- Needed: the closing end of a tubular actuator, 200 a year. It also keeps the cover tube from turning under a hand's twist.
- Datum: the finished actuator's rear face, on its axis.
- Chassis: end face at 5 mm, 22.87 mm across, three M2 threads on a 19.5 mm circle, one at the top.
- Cover tube: 25 mm outside, 23 mm bore, starting at 3.5 mm. At the top it has a notch 12 mm wide, open to the rear.
- A plastic cable fitting sits in that notch. Between 3.5 and 5 mm from the datum, it needs the space that lies both outside the 23 mm circle and more than 11 mm above the axis.
- A ceramic bar, 4 x 3 mm, comes back along the axis to 3.5 mm and must never touch.
- Nothing may stand out behind the rear face.

The cap has to seat on the chassis, centre the tube and key it. A turned 303 disc with a milled spigot does all three.

- The disc is 25 mm across and 3.5 mm thick, flush with the tube. The 22.87 mm spigot runs 1.5 mm further, to the chassis.
- The spigot's top has two square corners, 11.95 mm apart over their flanks, which fill the 12 mm notch with 0.05 mm of play. They end 10.9 mm above the axis, under the fitting.
- Slots 2.5 mm wide beside the key give the tube's wall room.
- A recess 8 mm across and 2 mm deep leaves 0.5 mm behind the ceramic bar.
- Screw heads sink into 2.3 mm counterbores, with 2.7 mm of metal beneath them.
- The face that meets the tube is held to 0.03 mm, since it sets the tube's end play.

CAD program (FreeCAD, mm):

```python
"""Rear cap."""

from math import acos, atan2, cos, hypot, radians, sin, sqrt

import FreeCAD as App
import Part
from FreeCAD import Vector

M2_CLEAR = 2.2
EDGE = 0.3  # broken edges and lead-ins
TUBE_D = 25
SEAT_D = 22.87
CAP_T = 3.5
CAP_STEP = 1.5
KEY_TOP, KEY_PLAY, KEY_RELIEF, KEY_FOOT = 10.9, 0.05, 2.5, 8.2  # the cap's key in the tube's notch
CAP_RECESS_D, CAP_RECESS = 8, 2  # room for the ceramic bar's end
END_CIRCLE = 19.5  # three M2 screws into the chassis, one at the top
END_SCREWS = [(END_CIRCLE / 2 * sin(radians(a)), END_CIRCLE / 2 * cos(radians(a))) for a in (0, 120, 240)]
HEAD_BORE_D, HEAD_BORE = 4.2, 2.3
CHASSIS_X = CAP_T + CAP_STEP
NOTCH_W = 12
X_AXIS = Vector(1, 0, 0)


def spigot_outline():
    """The rear cap's pilot in the tube. Its two square corners key the tube's notch, under the cable fitting."""
    key_w = NOTCH_W - KEY_PLAY
    seat_r = SEAT_D / 2
    relief_r = KEY_RELIEF / 2
    side = key_w / 2
    top = sqrt(seat_r**2 - KEY_TOP**2)  # where the key's top meets the seat

    # where the round foot of the relief runs out through the seat
    relief_y, relief_z = side + relief_r, KEY_FOOT + relief_r
    reach = hypot(relief_y, relief_z)
    angle = atan2(relief_z, relief_y) - acos((seat_r**2 + reach**2 - relief_r**2) / (2 * seat_r * reach))
    out_y, out_z = seat_r * cos(angle), seat_r * sin(angle)

    def at(y, z):
        return Vector(CAP_T, y, z)

    curves = [
        Part.Arc(at(-top, KEY_TOP), at(0, seat_r), at(top, KEY_TOP)),
        Part.LineSegment(at(top, KEY_TOP), at(side, KEY_TOP)),
        Part.LineSegment(at(side, KEY_TOP), at(side, relief_z)),
        Part.Arc(at(side, relief_z), at(relief_y, KEY_FOOT), at(out_y, out_z)),
        Part.Arc(at(out_y, out_z), at(0, -seat_r), at(-out_y, out_z)),
        Part.Arc(at(-out_y, out_z), at(-relief_y, KEY_FOOT), at(-side, relief_z)),
        Part.LineSegment(at(-side, relief_z), at(-side, KEY_TOP)),
        Part.LineSegment(at(-side, KEY_TOP), at(-top, KEY_TOP)),
    ]
    return Part.Face(Part.Wire([c.toShape() for c in curves]))


lead_in = Part.makeCone(TUBE_D / 2 - EDGE, TUBE_D / 2, EDGE, Vector(0, 0, 0), X_AXIS)
flange = Part.makeCylinder(TUBE_D / 2, CAP_T - EDGE, Vector(EDGE, 0, 0), X_AXIS)
spigot = spigot_outline().extrude(Vector(CAP_STEP, 0, 0))
cap = lead_in.fuse(flange).fuse(spigot).removeSplitter()
cap = cap.makeChamfer(EDGE, [e for e in cap.Edges if e.CenterOfMass.x > CHASSIS_X - 0.01])

cap = cap.cut(Part.makeCylinder(CAP_RECESS_D / 2, CAP_RECESS, Vector(CHASSIS_X - CAP_RECESS, 0, 0), X_AXIS))
for y, z in END_SCREWS:
    cap = cap.cut(Part.makeCylinder(M2_CLEAR / 2, CHASSIS_X + 2, Vector(-1, y, z), X_AXIS))
    cap = cap.cut(Part.makeCylinder(HEAD_BORE_D / 2, HEAD_BORE + 1, Vector(-1, y, z), X_AXIS))

result = cap
Part.show(result)
```
